The level in a pocket square is a sealed tube of blue-dyed mineral spirit with a bubble. Design the tube, measuring from the floor that its closed end stands on.

- Two seats in line, 9.0 mm bore: from 0 to 4 mm, and from 21 mm on. Between them is a window 13 mm wide, through which the bubble is read.
- A welded cap, 8.6 mm across and 1.8 mm thick with a 6.3 mm spigot, closes the far end. A plug's stem begins at 25.6 mm.
- Fit alone should hold the tube parallel to the seats within 2 mm per metre; glue then fixes it.
- A slope of 2 mm per metre must move the bubble by at least 0.5 mm, and the level position must be marked.
- 100,000 a year.

The bubble needs a highest point to rest at, so the bore is a slight barrel: 6.5 mm at the ends, 6.9 mm in the middle, over 21.4 mm. That is a radius of 10.7² / 0.4 ≈ 286 mm, and 2 mm per metre moves the bubble 0.57 mm.

A moulding core can't leave a bore that is wider inside. The body is moulded in clear acrylic, then bored and turned outside in one chucking, so that the outside is true to the barrel. It is annealed before filling, because machining stress and solvent can craze acrylic.

The outside is 8.98 mm. Over the 23.2 mm body, 0.02 mm of play allows 0.9 mm per metre. The closed end is 1.8 mm thick, with a 0.4 mm chamfer to enter the seats.

Two ring grooves, 0.2 mm deep and 9.5 mm apart, mark level. They are turned in the same setting and lie inside the window.

CAD program (CadQuery, mm):

```python
"""Vial body. The middle of the capped vial is z = 0; the closed end is up, at z = 12.5, and the brief's measures run down from there."""

import cadquery as cq

VIAL_BORE = 9.0  # both seats of the vial are bored in line, parallel to the square face
VIAL_D, MARK_GAP = VIAL_BORE - 0.02, 9.5  # turned true to the barrel; its seats hold it level within 1 mm a metre
MARK_R = 0.2
VIAL_L, VIAL_END, VIAL_LEAD, BARREL_END_D, BARREL_MID_D = 25.0, 1.8, 0.4, 6.5, 6.9
BARREL_L = VIAL_L - 2 * VIAL_END


def barrel():
    """The vial's cavity: widest in the middle, where the bubble comes to rest."""
    return (
        cq.Workplane("XZ")
        .moveTo(BARREL_END_D / 2, -BARREL_L / 2)
        .threePointArc((BARREL_MID_D / 2, 0), (BARREL_END_D / 2, BARREL_L / 2))
        .lineTo(0, BARREL_L / 2)
        .lineTo(0, -BARREL_L / 2)
        .close()
        .revolve(360, (0, 0, 0), (0, 1, 0))
    )


body = (
    cq.Workplane("XY", origin=(0, 0, VIAL_L / 2))
    .circle(VIAL_D / 2)
    .extrude(-(VIAL_L - VIAL_END))
    .faces(">Z")
    .edges()
    .chamfer(VIAL_LEAD)
)

# the two rings that it is read by
marks = (
    cq.Workplane("XZ")
    .pushPoints([(VIAL_D / 2, -MARK_GAP / 2), (VIAL_D / 2, MARK_GAP / 2)])
    .circle(MARK_R)
    .revolve(360, (0, 0, 0), (0, 1, 0))
)

result = body.cut(marks).cut(barrel())
```
